A copper antenna hangs through a waveguide and launches 6 kW of microwaves into a plasma reactor. This part holds it upright on top of the guide and leads its current and heat into the guide's wall.

- Datum: the guide's outer top face, on the antenna's axis.
- Guide: 6063 aluminium, wall 2 mm, with a 20.1 mm hole. Nothing may stand into the guide but the antenna.
- Antenna: 14 mm rod, tip 105 mm below the datum. Its head, 20 mm wide and 6 mm thick, starts 53 mm above.
- Cap that clamps the head: thread M24 × 1.5, 38 mm outside, lower edge at 38 mm.
- Next fitting on the guide: 18 mm wide, centred 32 mm away.
- Loads: the antenna's 2.3 N, and the cap's tightening torque.
- The antenna must come out upward.
- Number a year: 20.

A 2 mm wall cannot hold a long rod straight, so the rod gets a tall sleeve. It is turned from 6061 and brazed to the guide, which gives current and heat a path without a gap.

The bore is reamed to 14.05 mm over its full 55 mm. With 0.05 mm of play the rod can lean 0.05 / 55, which moves its tip, 103 mm further down, by about 0.1 mm.

The antenna's head rests on the top end, and the cap on the M24 × 1.5 thread presses it down. That makes a firm contact, and the antenna still lifts out once the cap is off.

The foot is 44 mm across. It spreads the cap's torque over π/4 × (44² − 20²) = 1200 mm² of brazed face, and it stays 1 mm clear of the next fitting. Above the foot the boss tapers to 28 mm. The spigot below is 20 mm wide and 2 mm long, so it ends level with the guide's inner wall.

The part in CadQuery (millimetres):

```python
"""Antenna boss."""

import cadquery as cq

TUBE_284 = (76.2, 38.1, 2)
GUIDE_Z = 1568
CONVERTER_TOP = GUIDE_Z + TUBE_284[1] / 2
ANTENNA_D = 14
CAP_Z = (1625, 1673)


def turned(*profile):
    """Revolves a closed list of (diameter, z) about z."""
    return (
        cq.Workplane("XZ")
        .polyline([(d / 2, z) for d, z in profile])
        .close()
        .revolve(360, (0, 0, 0), (0, 1, 0))
    )


def stud(d, shoulder, tip, pitch):
    """The profile of a male thread, from its shoulder over a relief to its chamfered tip."""
    out = 1 if tip > shoulder else -1
    neck, start = d - 1.6 * pitch, shoulder + out * 2 * pitch
    return [(neck, shoulder), (neck, start), (d, start), (d, tip - out * 0.8 * pitch), (neck, tip)]


BOSS_TOP = CAP_Z[0] + 15 - CONVERTER_TOP

boss = turned(
    (ANTENNA_D + 0.05, -2),
    (20, -2),
    (20, 0),
    (44, 0),
    (44, 14),
    (28, 26),
    (28, BOSS_TOP - 16),
    *stud(24, BOSS_TOP - 16, BOSS_TOP, 1.5),
    (ANTENNA_D + 0.05, BOSS_TOP),
)

result = boss
```
